- Job: hold a bundle of loose wires and hoses on the axis of a robot joint, where it leaves the joint's hollow shaft. The wires twist beyond this point, so it must not shift.
- Datum: the joint axis, where it meets the flat mounting face. x and y lie in the face.
- Fixing: two M3 threads at x = −26.8, y = ±4.2 mm.
- The shaft's opening is up to 39 mm across, centred on the axis.
- Bundle: 13 mm across at one joint, 11.8 mm at another. One piece must serve both. Its centre must lie within 1 mm of the axis, 65 to 70 mm above the face, held by a cable tie. It may lean up to 15°.
- Keep clear of a screw head 8.5 mm across at x = −42, y = 0.
- Load: 0.1 kg of bundle at 3 g, so 3 N.
- Place: dry, closed housing with some grease.
- Needed: 2,000 a year.

The threads are to one side of the opening and the bundle stands over its middle, so this is an angle: a foot on the face and an upright that leans over the hole. One laser-cut blank of 1.5 mm steel DC01 with one bend does it, zinc plated against rust.

The upright starts 19 mm from the axis and leans 10°. At the tie, 70 mm up, it has come 70 × sin 10° = 12.2 mm inward, which leaves 6.8 mm for half a 13 mm bundle and a little play. The thinner bundle ends up 0.7 mm off the axis, within the limit.

The strip is 16 mm wide. Two round notches narrow it to 9 mm at the tie, so that the tie can't slide, and the strip runs on 8 mm past the tie's middle. The weakest section runs through the two screw holes: 3 N × 70 mm on 3.45 mm³ is about 60 MPa, less than half the steel's yield. The foot ends 30 mm from the axis, clear of the screw head.

The model, in CadQuery:

```python
"""Large cable bracket.

The origin is on the mounting face, at the corner where the upright starts; the joint axis is at x = 19, y = 0.
"""

import math
import cadquery as cq

CLEAR = {2.5: 2.9, 3: 3.4, 4: 4.5, 5: 5.5, 6: 6.6, 8: 9, 12: 13}


def polar(r, angle, about=(0, 0)):
    return about[0] + r * math.cos(math.radians(angle)), about[1] + r * math.sin(math.radians(angle))


BRACKET_T, BRACKET_R, BRACKET_W, BRACKET_FOOT, BRACKET_HEAD, TIE_NOTCH = 1.5, 1.5, 16, 11.2, 8, 7
BRACKET_SPOTS = [(-7.8, -4.2), (-7.8, 4.2)]
BRACKETS = {"Large": (70, 10), "Small": (70, 3), "Short": (30, 10)}  # how far up the tie is, and the lean that brings the bundle on to the axis


def bracket_face(size):
    """The face that the bundle lies on, at the tie; its y runs up the bracket."""
    tie, tilt = BRACKETS[size]
    x, z = polar(tie, 90 - tilt)
    nx, nz = polar(1, -tilt)
    return cq.Plane(origin=(x, 0, z), xDir=(0, 1, 0), normal=(nx, 0, nz))


size = "Large"

(tie, tilt), t = BRACKETS[size], BRACKET_T
tip, heel = polar(tie + BRACKET_HEAD, 90 - tilt), (-t * math.tan(math.radians(45 - tilt / 2)), t)

bracket = (
    cq.Workplane("XZ")
    .polyline([(-BRACKET_FOOT, 0), (0, 0), tip, polar(t, 180 - tilt, tip), heel, (-BRACKET_FOOT, t)])
    .close()
    .extrude(BRACKET_W / 2, both=True)
)
bracket = bracket.edges("|Y").edges(cq.selectors.NearestToPointSelector((0, 0, 0))).fillet(BRACKET_R + t)
bracket = bracket.edges("|Y").edges(cq.selectors.NearestToPointSelector((heel[0], 0, heel[1]))).fillet(BRACKET_R)

holes = cq.Workplane("XY").pushPoints(BRACKET_SPOTS).circle(CLEAR[3] / 2).extrude(t)
# waist for the tie
waist = (
    cq.Workplane(bracket_face(size))
    .workplane(offset=t)
    .pushPoints([(s * BRACKET_W / 2, 0) for s in (-1, 1)])
    .circle(TIE_NOTCH / 2)
    .extrude(-3 * t)
)

result = bracket.cut(holes).cut(waist)
```
